A steered drive unit hangs from a slewing ring; this part joins the two. Datum: the ring's axis and lower face.

**Ring:** 120 outside, eight M5 screws on a 105 circle, the first at 22.5 degrees. Only its outer race, beyond 86, may touch. A code ring, 131 outside, sits round it; its reader, fixed at the front, reaches out to radius 80.2 at its corners.

**Drive unit:** rocks on two 14 mm pins along the direction of travel, 30 below datum, in flanged bushes 16 outside and 12 long. Pockets for their supports run from 40 to 56 out from the axis and 50 down. Gearbox tops lie 15.5 below datum, 15.5 to 74 to each side; they must stop the rocking at 3 degrees.

**Swivel stop:** a 10 mm pin on radius 85, at the back. The unit swivels 100 degrees each way, so the pin never comes round to the reader.

**Leads:** two of 13 mm, 19 apart, with a 28 wide bracket, pass up the middle.

**Load:** 3.6 kN vertical, and 2.2 kN of push at the floor, 212 below datum. 120 a year.

The pins' two bores must line up, so I mill plate and lugs as one piece, from both sides, and ream the lugs together in a jig. 7075 keeps the steered mass low.

The plate is 12 thick and 132 square. That supports the 131 code ring, and its side edges, 66 out, meet the gearbox tops at 3 degrees. A 1 mm recess, 88 across, keeps the ring's inner race free. The leads pass through a 60 bore.

Each lug is 14 thick and 28 wide. Push at the floor adds 2.2 kN x 182 / 92 = 4.4 kN to one lug's 1.8 kN. On a 14 x 12 bush that is 37 MPa. The push itself bends a lug's root at 2,200 x 18 / 915 = 43 MPa.

An ear at the back holds the stop pin in a press fit.

CAD program (OpenSCAD, mm):

```openscad
// Body turret. The rocker hangs in its two lugs; the ear carries the swivel's stop pin.
//
// x points forward and z up from the plate's underside; the ring's lower face, the datum, lies at z = 12.

$fn = 96;
eps = 0.01;

// crossed-roller ring RU85
ring_split = 86;
ring_outer_pcd = 105;

half = 66;
t = 12;
bore = 60;
relief = 1;
ear = 12;
lug = [41, 55];
lug_w = 28;

body_stop_r = 85;
body_stop_pin = 10;
liner_outside = 16;  // ISO 3547
press = 0.03;

wheel = 160;
body_turret_z = 200;
pivot = wheel / 2 + 102 - body_turret_z;

module drill(d, depth) {
    translate([0, 0, -depth])
        cylinder(d = d, h = depth + eps);
}

module round_corners(r) {
    offset(r = r) offset(delta = -r) children();
}

module body_turret_outline() {
    root = [-half, 2 * ear];
    tip = [-body_stop_r - ear, ear - 2];
    inside = 2 * root - tip;  // the ear's flanks run on into the plate

    offset(r = -11) offset(delta = 11) {
        round_corners(6)
            square(2 * half, center = true);
        round_corners(8)
            polygon([inside, tip, [tip.x, -tip.y], [inside.x, -inside.y]]);
    }
}

module body_turret_lugs() {
    for (s = [1, -1])
        translate([s * (lug[0] + lug[1]) / 2, 0])
            round_corners(1)
                square([lug[1] - lug[0], lug_w], center = true);
}

module outer_ring_screws() {
    for (k = [0 : 7])
        rotate(22.5 + 360 * k / 8)
            translate([ring_outer_pcd / 2, 0, 0])
                children();
}

difference() {
    union() {
        linear_extrude(t)
            body_turret_outline();
        translate([0, 0, pivot - lug_w / 2])
            linear_extrude(lug_w / 2 - pivot + t / 2)
                body_turret_lugs();
    }

    translate([0, 0, t]) {
        drill(ring_split + 2, relief);
        drill(bore, t + eps);
        outer_ring_screws()
            drill(5, t + eps);
        translate([-body_stop_r, 0, 0])
            drill(body_stop_pin - press, t + eps);
    }

    translate([lug[1], 0, pivot])
        rotate([0, 90, 0])
            drill(liner_outside, 2 * lug[1] + eps);
}
```
